Crop spray is broken into drops by a disc spinning under a fixed collar. The disc takes liquid near its middle and throws it off its rim.

Heights are measured down from the shoulder on the motor's spindle:

- The spindle is 5 mm thick with a flat 2 mm from its axis, for 7.5 mm below the shoulder. The shoulder is only the end of this flat: above it the spindle is round, and no thicker. An M4 thread follows, for a nut.
- The collar, 32 mm across, ends 2 mm above the shoulder. Liquid falls from it in a ring between 4.1 and 13.8 mm from the axis.
- Speed is 1,500 to 16,000 rpm. Flow is up to 8 L/min at 8,000 rpm, and 4 L/min at top speed.
- Rim speed must reach 45 m/s for the finest drops.
- It meets pesticides and fertiliser, and users replace it in the field.

We need 6,000 a year, plus spares.

At 16,000 rpm a 56 mm disc has a rim speed of 47 m/s, which covers the finest drops. Stress from spinning is then only about 3 MPa, so plastic will do. Acetal takes up little water and moulds accurately, and the shape comes out of a plain two-part tool.

The plate is 2 mm thick. Liquid lands on its smooth middle and runs out to 24 radial vanes, which start 15 mm from the axis, just outside the falling ring. They are 4 mm high and 1.2 mm thick, and bring the liquid up to the disc's speed instead of letting it slip. Their tops stay 3.6 mm below the collar.

The hub is 7.6 mm high, 0.1 mm more than the flatted length, so the nut stops on the end of that length and nips the acetal by only 0.1 mm against the shoulder. The acetal bears on only 0.9 mm² of that small step and yields there at about 60 N, far less than an M4 nut's pull. With an 8 mm hub the nut would start half a millimetre short of the spindle's metal: the step would sink in and the disc could work loose. The D-shaped bore has 0.05 mm of play all round. It carries the torque, and the disc pulls off once the nut is removed.

The model, in build123d:

```python
"""Atomizer disc. z runs up the spindle, whose shoulder lies at z = -233."""

from math import hypot, radians, tan
from build123d import *

DRAFT = 1
SPINDLE_D = 5
SPINDLE_FLAT = 2
DISC_D, DISC_HUB, DISC_LOW, VANES = 56, 233, 240.6, 24  # the hub is 0.1 longer than the spindle's flat, on whose end the nut stops
Z = Vector(0, 0, 1)


def oblong(u0, u1, v0, v1, r=0):
    return [(u0, v0, r), (u1, v0, r), (u1, v1, r), (u0, v1, r)]


def level(z):
    return Plane.XY.offset(z)


def anticlockwise(points):
    points = [(*p, 0)[:3] for p in points]
    return points if sum(a[0] * b[1] - a[1] * b[0] for a, b in zip(points, points[1:] + points[:1])) > 0 else points[::-1]


def inset(points, by):
    """The same corners, with every side moved inward."""
    points, moved = anticlockwise(points), []
    for before, (u, v, r), after in zip(points[-1:] + points[:-1], points, points[1:] + points[:1]):
        a, b = (Vector(u, v) - Vector(before[:2])).normalized(), (Vector(after[:2]) - Vector(u, v)).normalized()
        shift = Z.cross(a + b) * (by / (1 + a.dot(b)))
        moved.append((u + shift.X, v + shift.Y, r and max(r - by if a.cross(b).Z > 0 else r + by, r / 2)))
    return moved


def outline(points, plane=Plane.XY):
    """A sketch through corners (u, v) or (u, v, radius)."""
    points = anticlockwise(points)
    with BuildSketch(plane) as sketch:
        Polygon(*[p[:2] for p in points], align=None)
        for radius in {r for _, _, r in points if r > 0}:
            fillet([c for c in sketch.vertices() if any(r == radius and hypot(c.X - u, c.Y - v) < 1e-4 for u, v, r in points)], radius)
    return sketch.sketch


def drafted(points, up, down=0, draft=DRAFT, plane=Plane.XY):
    """An outline drawn up and down from its plane, with draft both ways."""
    with BuildPart() as body:
        loft([outline(inset(points, abs(z) * tan(radians(draft))), plane.offset(z)) for z in sorted({-down, 0, up})], ruled=True)
    return body.part


def spin(profile, mode=Mode.ADD):
    """Revolves (radius, z) about z."""
    revolve(outline(profile, Plane.XZ), Axis.Z, mode=mode)


def flatted(d, flat, plane):
    with BuildSketch(plane) as sketch:
        Circle(d / 2)
        with Locations((flat + d / 2, 0)):
            Rectangle(d, d, mode=Mode.SUBTRACT)
    return sketch.sketch


with BuildPart() as disc:
    spin([(0, -DISC_LOW), (DISC_D / 2, -DISC_LOW), (DISC_D / 2, 2 - DISC_LOW), (5.4, 2 - DISC_LOW, 1.5), (5, -DISC_HUB), (0, -DISC_HUB)])
    vane = drafted(oblong(15, DISC_D / 2 - 0.5, -0.6, 0.6), 4, draft=1.5, plane=level(2 - DISC_LOW))
    with PolarLocations(0, VANES):
        add(vane)
    extrude(flatted(SPINDLE_D + 0.1, SPINDLE_FLAT + 0.05, level(-DISC_LOW)), 10, mode=Mode.SUBTRACT)

result = disc.part
```
